- Closes the end of a conveyor roller's tube and carries its stub axle. Both turn with it.
- The tube is aluminium, with a seat of 54.5 mm bore that starts 25 mm inside its end. The way in is 54.8 mm wide.
- The stub is stainless steel, 15.04 mm across where the hub grips it, and enters from outside.
- A standing bearing holder begins 2 mm outside the hub. The bearing's centre is 9 mm from the hub's outer face.
- Load on the stub at the bearing: 981 N across the axis. Torque: 2 N m at most.
- 10 to 35 °C, indoors, never taken apart.
- 160 a year.

Two press fits do the whole job, without screws or glue. The outside is 54.59 mm, 0.09 more than the tube's seat, and still passes the 54.8 mm mouth freely. The bore is 15 mm, 0.04 less than the stub.

Aluminium 6061-T6 expands like the tube, so the large fit doesn't change between a cold and a warm hall.

The bearing's force tries to tilt the stub in its bore. With a hub 12 mm thick, the force acts 15 mm from its middle, which makes 981 × 0.015 = 14.7 N m.

The hub is a plain disc, turned and reamed in one chucking, so that outside and bore share an axis and the roller runs true. The bore's outer edge has a 0.5 mm chamfer, where the stub enters. The inner rim, which meets the tube first, is broken by 0.3 mm.

The model, in CadQuery:

```python
"""Roller hub. Its inner face lies on z = 0, and +z points out of the tube."""

import cadquery as cq

LEAD = 0.5  # lead-in chamfer
BREAK = 0.3  # broken edge
SHELL_SEAT_D = 54.5
HUB_T = 12
HUB_BORE = 15
HUB_FIT = 0.09

result = (
    cq.Workplane("XY")
    .circle((SHELL_SEAT_D + HUB_FIT) / 2)
    .circle(HUB_BORE / 2)
    .extrude(HUB_T)
    .faces(">Z")
    .edges()
    .chamfer(LEAD)
    .faces("<Z")
    .edges(cq.selectors.RadiusNthSelector(-1))
    .chamfer(BREAK)
)
```
